This part closes the inner side of a robot's hub motor and turns with the wheel, at 109 rpm and under up to 131 N of wheel load. Measure from the joint face of the hub, positive into the motor. The hub has a 104 mm H7 bore, a 116 mm outside and six M3 threads on a 110 mm circle. A 6003 bearing (17 x 35 x 10 mm), whose outer ring turns, lies from −1.5 to 8.5 mm. A magnetic encoder ring, 41 mm bore and 3.5 mm wide, starts at 3.5 mm and must run true to the bearing. The fixed wheel arm stands at −12.5 mm. We need 4,000 a year.

The bearing, the hub's bore and the encoder ring must share one axis. I cast the disc in A380 and turn its joint face, spigot, encoder pilot and bearing seat in one chucking, so the lathe makes them concentric.

A spigot of 103.96 mm, 3 mm high, centres the cover in the hub. The bearing's outer ring turns under the load, so it is pressed into a 34.98 mm seat against a 2 mm lip. The seat's wall is turned outside to 40.96 mm, and the encoder ring is bonded there against a step; 3 mm of metal remains between the two.

The plate is 3.5 mm thick, enough to sink the six M3 heads flush, and leaves 9 mm to the arm. Its rim is 118.6 mm across and laps the edge of the hub by 1.3 mm all round.

The model, in CadQuery:

```python
"""Wheel cover, drawn along z from the wheel arm's face; the hub's joint face, the brief's zero, is at z = 12.5."""

import cadquery as cq

CLEAR = {3: 3.4, 4: 4.5, 5: 5.5, 6: 6.6}
SINK = 2.24  # a countersunk head, in diameters
HUB_BORE = 104
HUB_Z0 = 12.5
COVER_Z = 9
COVER_D = 118.6
BEARING_D = 35
BEARING_W = 10
BEARING_Z = (11, 46)
SEAT_BORE = BEARING_D - 0.02
SPIGOT_D = HUB_BORE - 0.04
SEAT_D, SEAT_LIP, COVER_SCREW_R, SPIGOT_H = 43, 29, 55, 3
RING_Z = 16
RING = (41, 56, 3.5)


def cover_profile():
    """Corners (diameter, z) of the wheel cover."""
    floor, boss, top, spigot = BEARING_Z[0], BEARING_Z[0] + BEARING_W, HUB_Z0 + SPIGOT_H, SPIGOT_D
    rim = [(COVER_D, HUB_Z0), (spigot, HUB_Z0), (spigot, top - 0.5), (spigot - 1, top)]
    seat = [(SEAT_BORE + 1, boss), (SEAT_BORE, boss - 0.5), (SEAT_BORE, floor), (SEAT_LIP, floor)]
    pilot_d = RING[0] - 0.04  # centres the encoder ring
    pilot = [(SEAT_D + (boss - RING_Z) / (boss - HUB_Z0), RING_Z), (pilot_d, RING_Z), (pilot_d, boss - 0.5), (pilot_d - 1, boss)]
    return [(SEAT_LIP, COVER_Z), (COVER_D + 0.2, COVER_Z), *rim, (spigot - 6, top), (spigot - 6.4, HUB_Z0), (SEAT_D + 1, HUB_Z0), *pilot, *seat]


cover = (
    cq.Workplane("XZ")
    .polyline([(d / 2, z) for d, z in cover_profile()])
    .close()
    .revolve(360, (0, 0, 0), (0, 1, 0))
)

# the two inside corners of the recess between spigot and bearing boss
inside = SPIGOT_D / 2 - 2
cover = cover.edges(
    cq.selectors.BoxSelector(
        (-inside, -inside, HUB_Z0 - 0.1), (inside, inside, HUB_Z0 + 0.1), boundingbox=True
    )
).fillet(1)

# cover screws, countersunk from the outer face
cover = (
    cover.faces("<Z")
    .workplane(origin=(0, 0, COVER_Z))
    .polarArray(COVER_SCREW_R, 0, 360, 6)
    .cskHole(CLEAR[3], 3 * SINK, 90, depth=HUB_Z0 - COVER_Z)
)

result = cover
```
